- Insulates the rear half of a stator from its eight coils, and carries the coil terminals and a circuit board.
- Datum: the stack's rear face, the axis, and a line through one pole.
- Stack: at least 17.25 mm high. Poles 4.2 wide at 45 degrees, shoe backs 16.5 from the axis, yoke flats at 22.5, root radius 2.8. Another insulator reaches 8.4 mm in from the front.
- Coils: 30 turns of 0.55 mm wire, building up 3.3 mm. The winding needle is 1.5 wide and passes between neighbouring poles.
- Sixteen terminal pins, 1 mm thick and 6.5 long, two a pole: 23.1 along it and 6.4 to either side.
- Board: 1 mm thick, 51 across, bore 33.4. It lies clear of the end turns and must fit one way only. A notch in its rim is there for a key: seen from the rear, it runs from 0.2 to 3.8 mm clockwise of one pole's centre line, and its floor is 21.15 from the axis.
- Winding at 126 °C in use; the pins are soldered.
- One a motor, 10,000 a year.

Heat, soldering and thin walls point to glass-filled nylon, PA6-GF30 V0, injection moulded. The mould parts at the stack's face.

The slot liners are 1 mm thick at the face and reach 8.4 mm in. With the front liners that makes 16.8 mm, so the two never meet in a 17.25 mm stack. Half a degree of draft thins them to 0.85 mm at the tip.

A rounded saddle crosses each pole, between two cheeks that hold the end turns. The inner cheeks are 11.6 mm wide and leave 1.9 mm between neighbours for the needle. The cheeks are 5 mm high. The end turns reach 1 + 3.3 = 4.3 mm, so the board lies 0.7 mm above them. A tab off the centre line of one cheek lets the board fit one way only.

The pins press into 0.92 mm holes in bosses on the yoke, outside the needle's path. A floor of 0.8 mm keeps each pin off the iron. The wall along the yoke is 3.2 mm high, level with the bosses, so the wire passes over it to the pins.

The part in build123d (millimetres):

```python
"""Rear insulator, with cheeks on which the board lies, the board's key and the bosses of the terminal pins."""

import math
from build123d import *

POLES = 8
POLE_W = 4.2
POLE_ROOT_R = 2.8  # where the pole flares into the yoke
SHOE_BACK = 16.5  # from the axis
YOKE_FLAT = 22.5  # from the axis
SLOT_CORNER_R = 0.3
LINER_T = 1
LINER_PLAY = 0.05
LINER_DRAFT = 0.5
LINER_L = 8.4  # the two liners don't meet in the lowest stack
INNER_CHEEK_W = 11.6  # leaves the needle 1.9
OUTER_CHEEK_W = 7.6
REAR_CHEEK_H = 5  # carries the board 0.7 over the end turns
YOKE_WALL_H = 3.2  # the wire passes over it to the pins
SADDLE_R = 0.6
BOARD_KEY = (0.5, 3.5, 1.2)  # from, to and height of a tab on one cheek, so that the board fits one way only
PIN_D = 1
PIN_PRESS = 0.08
PIN_X = 23.1  # along and across the pole
PIN_Y = 6.4
PIN_BOSS_D = 2.8
PIN_FLOOR = 0.8  # between pin and iron
POLE_ANGLE = 360 / POLES
COIL_IN = SHOE_BACK + LINER_PLAY + LINER_T
COIL_OUT = YOKE_FLAT - LINER_PLAY - LINER_T
SADDLE_W = POLE_W + 2 * (LINER_PLAY + LINER_T)
UP = (Align.CENTER, Align.CENTER, Align.MIN)


def lean(height, angle):
    return height * math.tan(math.radians(angle))


def polar(radius, angle):
    return radius * math.cos(math.radians(angle)), radius * math.sin(math.radians(angle))


COIL_ANGLES = [90 + POLE_ANGLE * k for k in range(POLES)]
PIN_POINTS = [polar(math.hypot(PIN_X, PIN_Y), angle + side * math.degrees(math.atan2(PIN_Y, PIN_X))) for angle in COIL_ANGLES for side in (-1, 1)]


def rounded(points, plane=Plane.XY):
    """A polygon from (x, y) and (x, y, corner radius)."""
    with BuildSketch(plane) as sketch:
        Polygon(*[p[:2] for p in points], align=None)
        for x, y, radius in (p for p in points if len(p) == 3):
            fillet(sketch.vertices().sort_by_distance((x, y, 0))[0], radius)
    return sketch.sketch


def slot_wall(mouth, inset=0):
    """Corners round the slot between the pole on +x and the next one, inset from the iron; mouth gives those before the shoe's back."""
    back, flank, floor = SHOE_BACK + inset, POLE_W / 2 + inset, YOKE_FLAT - inset
    half = [*mouth, (back, flank, SLOT_CORNER_R), (floor, flank, POLE_ROOT_R - inset)]
    c, s = polar(1, POLE_ANGLE)
    return [*half, (floor, lean(floor, POLE_ANGLE / 2), SLOT_CORNER_R), *[(x * c + y * s, x * s - y * c, *r) for x, y, *r in reversed(half)]]


def liner_outline(depth):
    """The liner of one slot at this depth in the stack, thinned by its draft."""
    draft = lean(depth, LINER_DRAFT)
    outside, inside = (slot_wall([(SHOE_BACK + inset, INNER_CHEEK_W / 2 - draft)], inset) for inset in (LINER_PLAY + draft, LINER_PLAY + LINER_T - draft))
    return rounded([*outside, *reversed(inside)], Plane.XY.offset(-depth))


def slot_insulator(cheek_h):
    """The stack's end face is z = 0; the slot liners hang below it."""
    with BuildPart() as liner:
        loft([liner_outline(0), liner_outline(LINER_L)], ruled=True)
    with BuildPart() as insulator:
        with BuildSketch() as wall:  # along the yoke
            RegularPolygon(COIL_OUT + LINER_T, POLES, major_radius=False, rotation=POLE_ANGLE / 2)
            RegularPolygon(COIL_OUT, POLES, major_radius=False, rotation=POLE_ANGLE / 2, mode=Mode.SUBTRACT)
            fillet(wall.vertices(), SLOT_CORNER_R)
        extrude(amount=YOKE_WALL_H, taper=LINER_DRAFT)
        with BuildSketch():  # cheeks on both sides of each end turn
            with PolarLocations(COIL_IN - LINER_T / 2, POLES):
                Rectangle(LINER_T, INNER_CHEEK_W)
            with PolarLocations(COIL_OUT + LINER_T / 2, POLES):
                Rectangle(LINER_T, OUTER_CHEEK_W)
        extrude(amount=cheek_h, taper=LINER_DRAFT)
        with PolarLocations(0, POLES):
            add(liner.part)
        with BuildSketch(*[Plane.YZ.rotated((0, 0, angle)).offset(COIL_IN - LINER_T / 2) for angle in COIL_ANGLES]) as saddle:  # over each pole
            Rectangle(SADDLE_W, LINER_T, align=(Align.CENTER, Align.MIN))
            fillet(saddle.vertices().group_by(Axis.Y)[-1], SADDLE_R)
        extrude(amount=COIL_OUT - COIL_IN + LINER_T)
    return insulator.part


start, end, height = BOARD_KEY
with BuildPart() as insulator:
    add(slot_insulator(REAR_CHEEK_H))
    with BuildSketch(Plane.XY.offset(REAR_CHEEK_H)):
        with Locations((-COIL_OUT - LINER_T / 2, (start + end) / 2)):
            Rectangle(LINER_T - 2 * lean(REAR_CHEEK_H, LINER_DRAFT), end - start)
    extrude(amount=height, taper=LINER_DRAFT)
    with Locations(PIN_POINTS):
        Cone(PIN_BOSS_D / 2 + lean(YOKE_WALL_H, 1), PIN_BOSS_D / 2, YOKE_WALL_H, align=UP)
    with Locations([(x, y, YOKE_WALL_H) for x, y in PIN_POINTS]):
        Hole((PIN_D - PIN_PRESS) / 2, depth=YOKE_WALL_H - PIN_FLOOR)

result = insulator.part
```
